- Holds the pivot pin of a solder wire needle in front of a soldering iron.
- Datum: iron axis, and the underside of the block that carries the iron; x points backward.
- Block: M3 threads in its underside at x = −6.5, y = ±8.5.
- The iron's hot holder, 12 mm across, passes through on the axis. From 11 mm under the block down to the shield it is 14.4 mm across. A heat shield, 30 mm across, has its top 17 mm below the block.
- Pin: 6 mm, upright, at x = −24. It is turned to aim the needle, then has to stay fixed. The needle's block swings on it directly below this part, from 10 mm under the datum.
- Load: the wire pushes with up to 10 N, about 80 mm lower.
- The part floats with the iron, whose weight sets the force on the joint.
- 150 a year.

The needle's block begins 10 mm down, so the arm is a 10 mm plate, drilled across and shaped like a drop: radius 14 mm round the iron, 8 mm at the front end.

The bore round the holder is 14.5 mm. That leaves an air gap of more than 1 mm, so the hot holder never touches the arm. Two M3 screws come up from below; their heads, 5.5 mm across, stand 3 mm down and stay 4 mm clear of the shield, and 0.75 mm clear of the holder's thicker part.

The pin sits in a reamed 6 mm hole. An M4 thread runs in from the front end, and its set screw locks the pin after aiming. With 11 mm of thread it can be drawn up hard.

Beside bore and screw holes about 11 × 10 mm of metal remain. The wire's 0.8 N m bend that with under 5 MPa, so aluminium is ample. The arm weighs about 23 g, which matters on a floating iron. It is milled from plate.

CAD program (CadQuery, mm):

```python
"""Needle arm. z = 0 lies at the iron's tip and +z points up; the underside of the block is at z = 92."""

import math
import cadquery as cq

CLEAR = {2: 2.4, 2.5: 2.9, 3: 3.4, 4: 4.5, 5: 5.5, 6: 6.6, 8: 9}
NEEDLE_PIN_X = -24
NEEDLE_ARM_Z = (82, 92)
NEEDLE_PIN = 6
ARM_BORE = 14.5
ARM_SCREWS = [(-6.5, 8.5), (-6.5, -8.5)]

# Two round ends joined by their common tangents
HUB_R = 14
TIP_R = 8
TIP_X = NEEDLE_PIN_X - 6
nx = (HUB_R - TIP_R) / TIP_X
ny = math.sqrt(1 - nx**2)

arm = (
    cq.Workplane("XY", origin=(0, 0, NEEDLE_ARM_Z[0]))
    .moveTo(HUB_R * nx, -HUB_R * ny)
    .threePointArc((HUB_R, 0), (HUB_R * nx, HUB_R * ny))
    .lineTo(TIP_X + TIP_R * nx, TIP_R * ny)
    .threePointArc((TIP_X - TIP_R, 0), (TIP_X + TIP_R * nx, -TIP_R * ny))
    .close()
    .extrude(NEEDLE_ARM_Z[1] - NEEDLE_ARM_Z[0])
    .faces(">Z")
    .workplane(origin=(0, 0, NEEDLE_ARM_Z[1]))
    .pushPoints([(0, 0)])
    .hole(ARM_BORE)
    .pushPoints(ARM_SCREWS)
    .hole(CLEAR[3])
    .pushPoints([(NEEDLE_PIN_X, 0)])
    .hole(NEEDLE_PIN)
)

# Cross hole from the tip into the needle pin's hole
cross_hole = (
    cq.Workplane("YZ", origin=(NEEDLE_PIN_X - 14, 0, sum(NEEDLE_ARM_Z) / 2))
    .circle(4 / 2)
    .extrude(14)
)

result = arm.cut(cross_hole)
```
